- Job: end stop for the elbow joint of a small robot arm. It gives way when the joint runs away, and saves the castings.
- Seat: a pocket in the upper arm, 15.4 mm wide and 9 mm deep, with a solid end wall and 3 mm corner radii.
- The lug that strikes it is cast aluminium, about 12 mm wide, and reaches 8 mm into the pocket.
- The lug must first touch 12 mm ahead of the end wall.
- The pocket's floor has a 3.4 mm hole on the middle line, 8 mm behind the touching face, reached from outside.
- Load: 96 N m at 43 mm radius without lasting damage; 29 J once, after which it is replaced.
- 3,000 a year.

It has to stand the drive's push and yield to a runaway. The push is 96 N m / 0.043 m = 2.2 kN. On about 12 x 7 mm that is 27 MPa, which soft 1050-H14 bears without a mark. At around 100 MPa it starts to crush, before the cast lug does. 100 MPa on that contact is 8.4 kN, and 29 J / 8.4 kN = 3.5 mm. The metal hardens as it yields, so I expect 29 J to cost about 3 mm; that is to be tested.

The block is 13 x 12 x 8 mm. Its length fills the space from the touching face to the end wall, so the wall takes the force and not the screw. In the 15.4 mm pocket it has 1.2 mm on each side to spread into. The rear corners have a radius of 2 mm to clear those of the pocket.

It is cut by laser from 8 mm plate. One M3 thread right through takes a screw from outside, so a spent buffer is released without a nut behind it.

The part in build123d (millimetres):

```python
"""Stop buffer."""

import math
from collections import namedtuple
from itertools import groupby
from build123d import *

X, Y, Z = Vector(1, 0, 0), Vector(0, 1, 0), Vector(0, 0, 1)
LEAD_IN = 0.5
PITCH = {3: 0.5, 4: 0.7, 5: 0.8, 6: 1, 8: 1.25, 10: 1.5, 12: 1.75}
DRILL_POINT = 140
BUFFER = (13, 12, 8)
BUFFER_SCREW = 8


def across(way):
    """The two axes that lie square to a way."""
    return (Y, Z) if abs(way.X) > 0.5 else (Z, X) if abs(way.Y) > 0.5 else (X, Y)


def stand(point, way, x_dir=None):
    """A place at the point, with its z along the way."""
    return Location(Plane(Vector(point), x_dir=x_dir or across(way)[0], z_dir=way))


def polar(radius, angle, z=0):
    return Vector(radius * math.cos(math.radians(angle)), radius * math.sin(math.radians(angle)), z)


def outline(corners, inset=0.0, z=0.0):
    """The face inside a band laid anticlockwise round circles (x, y, r); a negative r is a hollow."""
    circles, lines = [(Vector(x, y, z), r - inset) for x, y, r in corners], []
    if len(circles) == 1:
        return Face(Wire.make_circle(circles[0][1], Plane(circles[0][0])))
    for (a, ra), (b, rb) in zip(circles, circles[1:] + circles[:1]):
        out = polar(1, math.degrees(math.atan2((b - a).Y, (b - a).X) - math.acos((ra - rb) / (b - a).length)))
        lines.append(Edge.make_line(a + out * ra, b + out * rb))
    return Face(Wire([e for a, b in zip(lines, lines[1:] + lines[:1]) for e in (a, Edge.make_tangent_arc(a @ 1, a % 1, b @ 0))]))


def prism(corners, way, start, end, inset=0.0):
    """A straight prism along the axis of the way, between two places on that axis."""
    u, v = across(way)
    return stand((0, 0, 0), u.cross(v)) * Solid.extrude(outline(corners, inset, start), Z * (end - start))


def rod(point, way, d, length):
    return Solid.make_cylinder(d / 2, length, Plane(stand(point, way)))


def broken(profile):
    """A profile's points (r, z), each corner (r, z, c) chamfered by c."""
    points = []
    for before, (r, z, *c), after in zip(profile[-1:] + profile[:-1], profile, profile[1:] + profile[:1]):
        steps = [Vector(p[0] - r, p[1] - z).normalized() * c[0] for p in (before, after)] if c else [Vector()]
        points += [(r + s.X, z + s.Y) for s in steps]
    return [p for p, q in zip(points, points[1:] + points[:1]) if math.dist(p, q) > 1e-6]


def turned(profile):
    """A profile (r, z) revolved about z."""
    with BuildPart() as piece:
        with BuildSketch(Plane.XZ) as half:
            with BuildLine():
                Polyline(broken(list(profile)), close=True)
            make_face()
        revolve(half.sketch, Axis.Z)
    return piece.part


Cut = namedtuple("Cut", "kind name way spots d depth more")


def tapped(name, way, spots, d, depth):
    return Cut("tap", name, way, [Vector(p) for p in spots], d, depth, dict(drill=round(d - PITCH[d], 1), deep=depth + 2.5 * PITCH[d]))


def point_length(d):
    return d / 2 / math.tan(math.radians(DRILL_POINT / 2))


def removed(cut):
    """The solids that a feature takes away."""
    r, depth, more, first = cut.d / 2, cut.depth, cut.more, cut.spots[0]
    if cut.kind == "face":
        return [rod(first, cut.way, 1000, 10)]
    if cut.kind == "pocket":
        level = sum(first)
        return [prism(more["corners"], cut.way, level, level + depth * sum(cut.way), more["inset"])]
    if cut.kind == "slot":
        plane = Plane(stand(first, cut.way))
        points = [plane.to_local_coords(p) for p in cut.spots]
        with BuildPart() as groove:
            with BuildSketch(plane):
                if len(points) == 3:
                    SlotArc(Edge.make_three_point_arc(*points), cut.d)
                else:
                    add(outline([(p.X, p.Y, r) for p in points]))
            extrude(amount=depth, dir=-cut.way)
        return [groove.part]
    lead = LEAD_IN * more.get("fit", False)
    if cut.kind == "journal":
        profile = [(r - lead, 0), (r, -lead), (r, -depth), (more["clear"] / 2, -depth), (more["clear"] / 2, 0)]
    elif cut.kind in ("bore", "sink"):
        island = more.get("island", 0) / 2
        profile = [(island, 0), (r + lead, 0), (r, -lead), (r, -depth), (island, -depth)]
    else:
        drill, deep = more.get("drill", cut.d), more.get("deep", depth)
        profile = [(0, 0), (r, 0), (r, -depth), (drill / 2, -depth), (drill / 2, -deep), (0, -deep - point_length(drill))]
    tool = turned(profile)
    return [stand(p, cut.way) * tool for p in cut.spots]


def machined(blank, cuts):
    """A blank with its features cut, side by side."""
    with BuildPart() as piece:
        add(blank)
        for _, side in groupby(cuts, lambda cut: cut.way):
            add([solid for cut in side for solid in removed(cut)], mode=Mode.SUBTRACT)
    return piece.part


BUFFER_CUTS = [tapped("buffer screw", Z, [(0, BUFFER_SCREW, BUFFER[2])], 3, BUFFER[2] + 1.5)]


def stop_buffer_flat():
    """The lug meets its face on y = 0."""
    x, length = BUFFER[0] / 2, BUFFER[1]
    return outline([(0.5 - x, 0.5, 0.5), (x - 0.5, 0.5, 0.5), (x - 2, length - 2, 2), (2 - x, length - 2, 2)])


flat = stop_buffer_flat()
thickness = BUFFER[2]
cuts = BUFFER_CUTS

with BuildPart() as piece:
    extrude(flat, thickness, dir=Z)

result = machined(piece.part, cuts)
```
